The seal between a vacuum oven's chamber and its flat glass door sits on the bare edge of the chamber: a square lip 311 mm outside and 305 mm inside, 3 mm wide, ground flat, with corner radii of 6 and 3 mm. The lip's end is the datum. The cabinet begins 13 mm behind it. Vacuum presses the glass on with 9.6 kN, until it stops about 5 mm in front. Before that, springs give only about 130 N, and the glass may be 0.5 mm out of flat. The glass's holders leave 336 mm clear. Shelves 298 mm wide slide in over the seal's lower side. It sees 200 °C, solvent and water vapour, and is changed by hand about yearly. 400 a year, plus spares.

Two forces have to seal: first a light spring, then 9.6 kN. So there are two sealing edges. A soft fin on the outer edge rises 1 mm above the main bead and follows uneven glass under spring force alone. The bead, 4 mm wide and 2 mm high on a 4 mm web, lies over the lip; vacuum squeezes bead and web together by 1 mm.

The groove is 2.5 mm wide for the 3 mm lip, so it grips without glue and pulls off by hand. Its skirts reach 12 mm back, 1 mm short of the cabinet. The inner skirt tapers almost to nothing, as a ramp for the shelves.

FKM stands 200 °C and many solvents. Compression moulding makes the square in one piece, without corner joints that could leak. The tool parts at the fin's edge and at the opening, so no flash lies on the bead.

CAD program (CadQuery, mm):

```python
"""Gasket. As moulded: its groove grips the lip, whose end is at z = 0, and the glass folds its fin outward and squeezes its bead."""

import cadquery as cq

BORE = 305
WALL = 3
BOX = BORE + 2 * WALL
GASKET_OUT, GASKET_IN, GASKET_SKIRT, GASKET_WEB, GASKET_GRIP = 322, 301, 12, 4, 0.25
BEAD_W = 4
BEAD_H = 2
FIN_T, FIN_H = 1.2, 3  # a soft fin on its outer edge seals an uneven pane until the vacuum takes hold


def rounded(size, radius):
    """A square outline with rounded corners."""
    return cq.Sketch().rect(size, size).vertices().fillet(radius).reset()


def block(size, radius, z, height):
    """A rounded square block that stands on z."""
    return cq.Workplane("XY", origin=(0, 0, z)).placeSketch(rounded(size, radius)).extrude(height)


def round_chamber(out, radius=None):
    """The chamber's outline, grown by out."""
    return rounded(BOX + 2 * out, radius or 2 * WALL + out)


middle = BORE + WALL
height = GASKET_SKIRT + GASKET_WEB
gasket = block(GASKET_OUT, 2, -GASKET_SKIRT, height).cut(block(GASKET_IN, 1, -GASKET_SKIRT, height))

groove = block(BOX - 2 * GASKET_GRIP, 2 * WALL - GASKET_GRIP, -GASKET_SKIRT, GASKET_SKIRT).cut(
    block(BORE + 2 * GASKET_GRIP, WALL + GASKET_GRIP, -GASKET_SKIRT, GASKET_SKIRT)
)
gasket = gasket.cut(groove)

bead = (
    block(middle + BEAD_W, (3 * WALL + BEAD_W) / 2, GASKET_WEB, BEAD_H)
    .cut(block(middle - BEAD_W, (3 * WALL - BEAD_W) / 2, GASKET_WEB, BEAD_H))
    .edges(">Z")
    .fillet(0.75 * BEAD_H)
)
gasket = gasket.union(bead)

outline = rounded(GASKET_OUT, 2).faces().val().outerWire()
fin = (
    cq.Workplane("XZ")
    .center(GASKET_OUT / 2, GASKET_WEB)
    .polyline([(-FIN_T, 0), (0, 0), (FIN_H, FIN_H), (FIN_H - FIN_T, FIN_H)])
    .close()
    .sweep(outline, transition="transformed")
)
gasket = gasket.union(fin)

# the inner skirt is a ramp for the shelves
ramp = (
    cq.Workplane("XY")
    .placeSketch(
        rounded(GASKET_IN, 1),
        round_chamber(-WALL - 0.1).moved(cq.Location(cq.Vector(0, 0, -GASKET_SKIRT))),
    )
    .loft(ruled=True)
)
result = gasket.cut(ramp)
```
